Two rod antennas stand at a drone's tail, one up and one down. This part holds their sockets on the rear cover. Datum: cover's outer face, middle line, its lower edge; x aft, z up, mm.

- Sockets: right-angle SMA, 1/4-36 thread 11 long, 8 mm hexagon, body 10 deep behind the shoulder. The antenna seats 6 above the shoulder, over a 2 mm nut.
- Upper shoulder at (8, 0, 32), facing up; lower at (10, 10, 17), facing down.
- Their leads leave toward the cover, through 5 mm holes at y 0, z 25.5 and y 10, z 23.5.
- M3 screws come from inside the cover at y -2, z 7 and y -9, z 19.
- A deck ends at x 3, between z 30 and 32.
- The lower antenna swings aft by 90° on a joint below its nut.
- Antennas are screwed on by hand; sockets must not turn.
- 50 a year, outdoors, dry.

The sockets arrive crimped to their leads, so they cannot be threaded through closed holes. Both slide in from the cover's side instead, along open channels. Once the part is screwed on, the cover closes them up to z 30. Above that the deck's edge, 0.4 mm ahead of the upper hexagon, keeps the upper socket in.

Each channel is 8.3 mm wide, which holds the 8 mm hexagon against turning. The sockets overlap in height, so they stand side by side with 1.7 mm between their channels. The panel at each shoulder is 3 mm thick; with the 2 mm nut that leaves 1 mm before the antenna seats.

The body is as high as the cover, 30 mm. A neck 11 mm long and 12 wide rises behind the deck's edge to carry the upper socket. Below the lower socket the corner is cut away for the nut and the swinging joint.

Such undercut channels suit powder printing in PA12. Two 4 mm holes take heat-set M3 inserts.

The neck is a plain block from x 3.5 to 14.5 and y -6 to 6. It starts inside the body at z 20, 1.7 mm below the floor of the upper channel. That leaves 1.6 mm behind the channel and 1.85 mm beside it; printed PA12 needs at least 1 mm, and the hexagon presses on this wall as the antenna is tightened. A neck 1 mm shorter with a bevelled corner would leave only 0.6 mm behind and 0.45 mm at that corner. If it started on top of the body, the body's own wall would be down to 0.7 mm at the same corner.

CAD program (FreeCAD, mm):

```python
"""Whip mount. Both sockets slide in from the cover's side, one beside the other; a channel holds each hexagon against turning.

The brief's datum lies at x = TAIL_X = 100, z = FRAME_Z = 14 here: the cover's lower edge stands on the drone's frame plate.
"""

import math
import FreeCAD as App
import Part
from FreeCAD import Vector

PLAY = 0.3
INSERT_D = 4
INSERT_HOLE = 6.5
PLATE = 2
BAY, CANOPY = 24, 30  # between lower and frame plate, between frame plate and deck
BAY_Z = BAY / 2
FRAME_Z = BAY_Z + PLATE
SEAM_X, CANOPY_Y = -72, 58
TAIL_FOOT = [(SEAM_X, CANOPY_Y), (100, 45.1), (104, 32), (100, 22)]
TAIL_X = TAIL_FOOT[-1][0]
SMA_HOLE = 6.7
SMA_PANEL = 3
SMA_AF = 8
SMA_BOSS = 13
SMA_BODY = (7, 10)
SMA_FERRULE = (3.4, 12, 6.5)
UPPER_WHIP = (108, 0, 46)
LOWER_WHIP = (110, 10, 31)
WHIP_NECK = (103.5, 114.5, 12, 34)  # the neck's ends, width and foot, which lies below the upper channel
WHIP_MOUNT = [(100, -13.5), (107, -13.5), (109, -6), (113.5, -3), (117.5, 6), (117.5, 14), (113, 18.5), (100, 18.5)]
WHIP_SCREWS = [(-2, 21), (-9, 33)]


def slab(x, y, z):
    """A box between two values on each axis."""
    return Part.makeBox(*(abs(b - a) for a, b in (x, y, z)), Vector(min(x), min(y), min(z)))


def prism(points, z, height):
    """A polygon at height z, extruded along z."""
    corners = [Vector(px, py, z) for px, py in points]
    return Part.Face(Part.makePolygon(corners + corners[:1])).extrude(Vector(0, 0, height))


def slot(length, width, height):
    """A slot along -x, with its round end about the origin."""
    r = width / 2
    a, b, c, d = Vector(-length, -r, 0), Vector(0, -r, 0), Vector(0, r, 0), Vector(-length, r, 0)
    edges = [
        Part.LineSegment(a, b).toShape(),
        Part.Arc(b, Vector(r, 0, 0), c).toShape(),
        Part.LineSegment(c, d).toShape(),
        Part.LineSegment(d, a).toShape(),
    ]
    return Part.Face(Part.Wire(edges)).extrude(Vector(0, 0, height))


WHIPS = (
    App.Placement(Vector(*UPPER_WHIP), App.Rotation()),
    App.Placement(Vector(*LOWER_WHIP), App.Rotation(Vector(1, 0, 0), 180)),
)

(nose, tail, wide, foot), key, corner, (x, y, z) = WHIP_NECK, (SMA_AF + PLAY) / 2, SMA_AF / math.sqrt(3) + PLAY, LOWER_WHIP
part = prism(WHIP_MOUNT, FRAME_Z, CANOPY)
part = part.fuse(slab((nose, tail), (-wide / 2, wide / 2), (foot, UPPER_WHIP[2] + SMA_PANEL))).removeSplitter()
hexagon = [(-SMA_FERRULE[1], -key), (corner / 2, -key), (corner, 0), (corner / 2, key), (-SMA_FERRULE[1], key)]
for at in WHIPS:
    part = part.cut(slot(SMA_FERRULE[1], SMA_HOLE, SMA_PANEL).transformed(at.toMatrix()))
    part = part.cut(prism(hexagon, 0, -SMA_BODY[1] - PLAY).transformed(at.toMatrix()))
part = part.cut(slab((TAIL_X, x + SMA_BOSS), (y - SMA_BOSS / 2, y + SMA_BOSS), (FRAME_Z, z - SMA_PANEL)))  # room for the lower whip's nut and knuckle
for screw in WHIP_SCREWS:
    part = part.cut(Part.makeCylinder(INSERT_D / 2, INSERT_HOLE, Vector(TAIL_X, *screw), Vector(1, 0, 0)))

result = part.removeSplitter()
Part.show(result)
```
